In this laryngoscope, swinging the blade up switches the lamp on. I need the sliding piece that holds the lamp and is pushed down by the blade's heel.

Heights are from the handle's floor, where the heel rests when locked. The floor is 2.4 mm thick with an 8.3 mm hole. Below it is a 21 mm bore with two opposite slots, left and right, 4.6 mm wide, from 6.2 to 12.1 mm down, in tongues that spring outward. The heel turns about an axis 7.6 mm ahead and 7.4 mm up; a groove 5.2 mm wide runs along the middle of its sole.

Carry an LED, 5 mm across and 8.6 mm high with a 5.8 × 1 mm rim, its top 0.3 mm down when locked, and a board 18 mm across and 1 mm thick, its underside 14.4 mm down. A spring pushes up with about 5 N. Released, it should rise 2 to 3 mm and stay captive; allow 0.8 mm of extra travel down. 200,000 a year.

Guiding, stopping and holding the lamp can all be one round ABS moulding, drawn straight from a two-plate tool.

The nose is 8 mm across, with 0.3 mm of play in the floor's hole. Its top is crowned to R8, so the turning heel bears on the middle, on the two lands beside its groove. The shoulder lies 4.9 mm down and meets the underside of the 2.4 mm floor after a rise of 2.5 mm.

A 20.4 mm skirt runs in the 21 mm bore. Two lugs, 22 mm across, snap into the slots and keep the plunger in from below; they are 3.8 mm wide and slope on top to spread the tongues.

The LED sits in a 5.2 mm bore, with its rim against the boss 7.9 mm down. The board drops into an 18.2 mm recess, 1 mm deep, flush with the skirt's end. Roof and skirt are about 1.5 mm thick, so they cool evenly.

The part in CadQuery (millimetres):

```python
"""Plunger. A nose round the LED, a shoulder that stops under the handle's floor, and a skirt with the board's seat and two lugs that snap into the slots below it."""

from math import radians, tan
import cadquery as cq

DRAFT = 0.6  # degrees, on moulded walls
EDGE_R, ROOT_R = 0.4, 0.5  # outside edges and inside corners of mouldings
GLUE_PLAY = 0.2  # on a glued diameter
FLOOR_H = 2.4
LEAD_IN = 0.8
SPIGOT_L = 12
STROKE = 2.5
NOSE_D = 8
PLUNGER_D = 20.4
PLUNGER_L = FLOOR_H + SPIGOT_L
PLUNGER_WALL = 1.5
CROWN_R = 8  # across the plunger's nose
LUG_R, LUG_H, LUG_Z, LUG_ARC = 11, 1.8, -11, 20
LED_D = 5
LED_H = 8.6
LED_RIM_H = 1
LED_SUNK = 0.3
LED_PLAY = 0.2
BOARD_D = 18
BOARD_T = 1
SLOPE = tan(radians(DRAFT))


def corner(x, y):
    """The corner of a sketch that lies nearest to a point."""
    return cq.selectors.NearestToPointSelector((x, y, 0))


def over_crown():
    """What is taken off the plunger's nose. The heel bears on the crown's middle, so the lamp lights only in the last degrees of locking."""
    crown = cq.Workplane("XZ").center(0, -CROWN_R).circle(CROWN_R).extrude(NOSE_D, both=True)
    return cq.Workplane("XY").box(NOSE_D, 2 * NOSE_D, 2 * STROKE).cut(crown)


shoulder, rim = -FLOOR_H - STROKE, -LED_SUNK - LED_H + LED_RIM_H
roof, seat, boss = shoulder - PLUNGER_WALL, BOARD_T - PLUNGER_L, LED_D / 2 + PLUNGER_WALL
skirt, lean, board = PLUNGER_D / 2 - PLUNGER_WALL, (PLUNGER_L + shoulder) * SLOPE, (BOARD_D + GLUE_PLAY) / 2
bore = (LED_D + LED_PLAY) / 2

section = (
    cq.Sketch()
    .polygon([
        (bore, 0), (bore - rim * SLOPE, rim), (boss, rim), (boss + lean, roof), (skirt - 2 * lean, roof), (skirt - lean, seat), (board, seat),
        (board, -PLUNGER_L), (PLUNGER_D / 2 - lean / 2, -PLUNGER_L), (PLUNGER_D / 2, LUG_Z), (PLUNGER_D / 2 - lean, shoulder),
        (NOSE_D / 2, shoulder), (NOSE_D / 2 + shoulder * SLOPE, 0), (bore, 0),
    ])
    .vertices(cq.selectors.BoxSelector((0, roof - 0.01, -1), (PLUNGER_D, roof + 0.01, 1)))
    .fillet(ROOT_R)
    .reset()
    .vertices(corner(NOSE_D / 2, 0))
    .fillet(EDGE_R)
    .reset()
    .vertices(corner(PLUNGER_D / 2, shoulder))
    .chamfer(LEAD_IN)
    .reset()
)
plunger = cq.Workplane("XZ").placeSketch(section).revolve(360, (0, 0, 0), (0, 1, 0))

lug = (
    cq.Workplane("XZ")
    .polyline([(skirt + 1, LUG_Z), (LUG_R, LUG_Z), (LUG_R, LUG_Z + EDGE_R), (skirt + 1, LUG_Z + EDGE_R + LUG_H)])
    .close()
    .revolve(LUG_ARC, (0, 0, 0), (0, 1, 0))
)
for side in (90, 270):
    plunger = plunger.union(lug.rotate((0, 0, 0), (0, 0, 1), side - LUG_ARC / 2))

result = plunger.cut(over_crown())
```
